This is the right half of a toy's gearbox. Datum: rear axle on the seam, x rearward, y up, z to the left; this half lies at negative z.

Seam outline, shared with the left half: x −36 to 10.1, y −9.3 to 30.3, cut back to x −23.2 below y 8.4, and sloping from (10.1, 19.5) to (−8, 30.3).

Four 1.5 mm pins end at z −15.6:

| Pin | Gear's tip radius | Gear's right face |
|---|---|---|
| (−15.2, 13.9) | 7.5 | −13.9 |
| (−5.7, 15.8) | 8, 2.3 thick | −11.2 |
| (2.8, 11.7) | 5.5 | −8.5 |
| (−14.0, 1.1) | 7.55 | −5.2 |

A 5 mm wheel sleeve turns on the axle's line; its wheel starts at z −17.5. Tapping screws, 2.2 mm, come from the left at (11, 9.2), (0.8, 26.2) and (−23.5, 6.4), where the left half has 4.5 mm recesses, 0.8 deep. Chassis posts end at y 2.5, at x 15.6, z −3.6 and x −18.5, z −20.4. A 2.2 mm screw enters each from above.

Tooth forces reach 5 N. Keep lint out. 100,000 a year.

One moulding can hold the four pins, the wheel's bearing and the screws in true position, so the half is a closed tub in ABS with 1.4 mm walls, drawn along the pins. Its outer wall lies at z −16.5, 1 mm short of the wheel.

Each pin sits in a post about 3.6 mm across, whose end face is also the gear's thrust face. Different post heights set the four gear planes without washers.

One post gets in the way. The gear of 8 mm radius passes 9.5 − 8 = 1.5 mm from the third pin's axis, and the post's radius is 1.8 mm. So half of the post is cut away on that side, from below the gear up to the post's end, and the pin lies bare there.

The wheel sleeve runs in a 5.2 mm bore, 2.5 mm long, in a thickened boss. Screw bosses end in 4.4 mm spigots that enter the left half's recesses and align the two. They are cored from behind to avoid sink marks. Two slotted feet stand on the chassis posts.

The model, in build123d:

```python
"""Right gear case."""

import math
from build123d import *

INNER_WALL = 1.4  # walls of the gear case
BORE_DRAFT = 0.6
PLAY = 0.2
SCREW_L = 6.5
PILOT, CLEAR_HOLE, BOSS = 1.7, 2.6, 4.4
SPIGOT = 0.8  # how far a boss enters its mate
MODULE = 0.5
PINION_SHIFT = 0.3
PINION_TEETH, FIRST_TEETH, SECOND_TEETH, SUN_TEETH = 8, 28, 30, 18  # the sun is the second cluster's pinion
IDLER_TEETH, SWING_TEETH, SPIN_TEETH, FINAL_TEETH = 20, 10, 28, 28
SUN_ANGLE = 110
MOTOR_AT = (-22.6, 19.3)
CASE_PLAN = [(10.1, -9.3, 9), (10.1, 19.5, 8), (-8, 30.3, 8), (-36, 30.3, 7), (-36, 8.4, 7), (-23.2, 8.4, 1), (-23.2, -9.3, 10)]  # x, y, corner radius
CASE_HALF = 16.5
CASE_SCREWS = [(11, 9.2), (0.8, 26.2), (-23.5, 6.4)]
REAR_FOOT = (15.6, -3.6)
SIDE_FOOT = (-18.5, -20.4)
FOOT_Y = 2.5
FOOT_T = 2.1
FOOT_HALF = 3
PIN_D = 1.5
PIN_END = -15.6
FIRST_PLANE = (-13.9, -11.6)
SECOND_PLANE = (-11.2, -8.9)
RIGHT_PLANE = (-8.5, -6.2)
LEFT_PLANE = (-5.2, -2.6)
THRUST_D = 3.5
SLEEVE_D = 5
JOURNAL_L = 2.5
SUBTRACT = Mode.SUBTRACT
ON_BASE = (Align.CENTER, Align.CENTER, Align.MIN)


def tan(degrees):
    return math.tan(math.radians(degrees))


def post(d, z0, z1, mode=Mode.ADD, draft=BORE_DRAFT):
    """A round boss or hole that is d across at z0 and narrows toward z1."""
    end = d - 2 * abs(z1 - z0) * tan(draft)
    lower, upper = (d, end) if z1 > z0 else (end, d)
    with Locations((0, 0, min(z0, z1))):
        if draft:
            Cone(lower / 2, upper / 2, abs(z1 - z0), align=ON_BASE, mode=mode)
        else:
            Cylinder(d / 2, abs(z1 - z0), align=ON_BASE, mode=mode)


def socket(d, z0, z1):
    """A deep cored hole that opens at z0 with a lead-in, and narrows to d at z1."""
    mouth = d + 2 * abs(z1 - z0) * tan(BORE_DRAFT)
    post(mouth, z0, z1, SUBTRACT)
    post(mouth + 0.5, z0, z0 + math.copysign(0.3, z1 - z0), SUBTRACT, 45)


def pilot(z0, z1):
    """The hole for a tapping screw that enters at z0."""
    socket(PILOT + 0.06 - 2 * abs(z1 - z0) * tan(BORE_DRAFT), z0, z1)


def prism(outline, z0, z1, draft=0.0):
    """An outline drawn from z0 to z1, narrowing by the draft."""
    face = outline.faces()[0]
    if not draft:
        return Solid.extrude(face.moved(Location((0, 0, z0))), (0, 0, z1 - z0))
    solid = Solid.extrude_taper(face if face.normal_at().Z > 0 else -face, (0, 0, abs(z1 - z0)), draft)
    return (solid if z1 > z0 else solid.mirror(Plane.XY)).moved(Location((0, 0, z0)))


def oblong(x0, x1, y0, y1, radius=0.0):
    with BuildSketch() as sketch:
        with Locations(((x0 + x1) / 2, (y0 + y1) / 2)):
            RectangleRounded(x1 - x0, y1 - y0, radius) if radius else Rectangle(x1 - x0, y1 - y0)
    return sketch.sketch


def polygon(corners, radius=0.0, grow=0.0):
    """A polygon with rounded corners, its sides moved out by grow. A corner may carry its own radius."""
    points = [Vector(*c[:2]) for c in corners]
    hand = math.copysign(1, sum(a.cross(b).Z for a, b in zip(points, points[1:] + points[:1])))
    moved, radii = [], []
    for k, corner in enumerate(corners):
        before, after = (points[k] - points[k - 1]).normalized(), (points[(k + 1) % len(points)] - points[k]).normalized()
        out = (before + after).cross(Vector(0, 0, hand))
        moved.append(points[k] + out * (grow / (1 + before.dot(after))))
        given = corner[2] if len(corner) > 2 else radius
        radii.append(given and max(given + grow * math.copysign(1, before.cross(after).Z * hand), 0.3))
    with BuildSketch() as sketch:
        Polygon(*(moved if hand > 0 else moved[::-1]), align=None)
        for point, r in zip(moved, radii):
            if r:
                fillet(sketch.vertices().sort_by_distance(point)[0], r)
    return sketch.sketch


def shift_of(teeth):
    return PINION_SHIFT * (teeth <= SWING_TEETH)


def mesh(teeth, mate):
    """Centre distance; the backlash comes off the teeth."""
    return MODULE * ((teeth + mate) / 2 + shift_of(teeth) + shift_of(mate))


def polar(centre, reach, degrees):
    return centre[0] + reach * math.cos(math.radians(degrees)), centre[1] + reach * math.sin(math.radians(degrees))


def bearing(a, b):
    return math.degrees(math.atan2(b[1] - a[1], b[0] - a[0]))


def between(a, to_a, b, to_b, hand):
    """The centre at given distances from a and b, left (1) or right (-1) of the line from a to b."""
    span = math.dist(a, b)
    return polar(a, to_a, bearing(a, b) + hand * math.degrees(math.acos((to_a ** 2 + span ** 2 - to_b ** 2) / (2 * to_a * span))))


AXLE = (0, 0)
ARM_L = mesh(SUN_TEETH, SWING_TEETH)
SUN = polar(AXLE, ARM_L + mesh(SWING_TEETH, FINAL_TEETH), SUN_ANGLE)
FIRST = between(SUN, mesh(PINION_TEETH, SECOND_TEETH), MOTOR_AT, mesh(PINION_TEETH, FIRST_TEETH), 1)
FIXED_IDLER = between(AXLE, mesh(IDLER_TEETH, FINAL_TEETH), SUN, mesh(SUN_TEETH, IDLER_TEETH), -1)
SPIN_IDLER = between(AXLE, mesh(SPIN_TEETH, FINAL_TEETH), SUN, ARM_L + mesh(SWING_TEETH, SPIN_TEETH), 1)


def case_foot(x, z, root_x=None, root_z=0.0):
    """A slotted foot that stands out along z from root_z, and is joined to the case at root_x."""
    way, taper = math.copysign(1, z), abs(z - root_z) * tan(BORE_DRAFT)
    ends = [x - FOOT_HALF, x + FOOT_HALF, x if root_x is None else root_x]
    with BuildPart() as foot:
        add(prism(oblong(min(ends), max(ends), FOOT_Y - taper, FOOT_Y + FOOT_T + taper), root_z, z + way * 2.8, BORE_DRAFT))
        with BuildSketch(Plane.XZ):
            with Locations((x, z)):
                Circle(CLEAR_HOLE / 2)
                Polygon((-CLEAR_HOLE / 2, 0), (CLEAR_HOLE / 2, 0), (CLEAR_HOLE / 2 + 0.1, way * 4), (-CLEAR_HOLE / 2 - 0.1, way * 4), align=None)
        extrude(amount=-10, mode=SUBTRACT)
    return foot.part


floor = INNER_WALL - CASE_HALF
with BuildPart() as room:
    add(prism(polygon(CASE_PLAN, grow=-INNER_WALL), 0, floor, BORE_DRAFT))
    with Locations(*CASE_SCREWS):
        post(BOSS + 0.45, floor, 0, SUBTRACT)
with BuildPart() as case:
    add(prism(polygon(CASE_PLAN), 0, -CASE_HALF, BORE_DRAFT))
    wall_x, (foot_x, foot_z) = CASE_PLAN[0][0] - 1, REAR_FOOT
    add([case_foot(*REAR_FOOT, wall_x), case_foot(*SIDE_FOOT, root_z=floor)])
    haunch = [(wall_x, FOOT_Y - 4.5), (foot_x - BOSS / 2 - 0.3, FOOT_Y), (foot_x - BOSS / 2 - 0.3, FOOT_Y + 1), (wall_x, FOOT_Y + 1)]
    add(prism(polygon(haunch), 0, foot_z - 2.8, BORE_DRAFT))
    with Locations(*CASE_SCREWS):
        post(BOSS + 0.4, 0, -CASE_HALF)
    add(room.part, mode=SUBTRACT)
    for centre, plane in ((FIRST, FIRST_PLANE), (SUN, SECOND_PLANE), (FIXED_IDLER, RIGHT_PLANE), (SPIN_IDLER, LEFT_PLANE)):
        with Locations(centre):
            face = plane[0] - 0.1 * (centre != SUN)  # 0.1 end play, but none on the second pin, where a spring from the left half presses the gear on its post
            post(THRUST_D + 0.1, floor, face)
            socket(PIN_D + 0.02, face, PIN_END)
    half_post = prism(oblong(0, THRUST_D, -THRUST_D, THRUST_D), RIGHT_PLANE[0], SECOND_PLANE[0] - 0.3, BORE_DRAFT)
    add(half_post.moved(Location(FIXED_IDLER, bearing(FIXED_IDLER, SUN))), mode=SUBTRACT)  # the second wheel passes here
    post(SLEEVE_D + 3.6, floor, JOURNAL_L - CASE_HALF)  # bearing of the right wheel
    socket(SLEEVE_D + PLAY, JOURNAL_L - CASE_HALF, -CASE_HALF)
    with Locations(*CASE_SCREWS):
        post(BOSS, 0, SPIGOT, draft=0)
        pilot(SPIGOT, SPIGOT - SCREW_L)
        post(2.4, -CASE_HALF, SPIGOT - SCREW_L - INNER_WALL, SUBTRACT)  # cored from behind

result = case.part
```
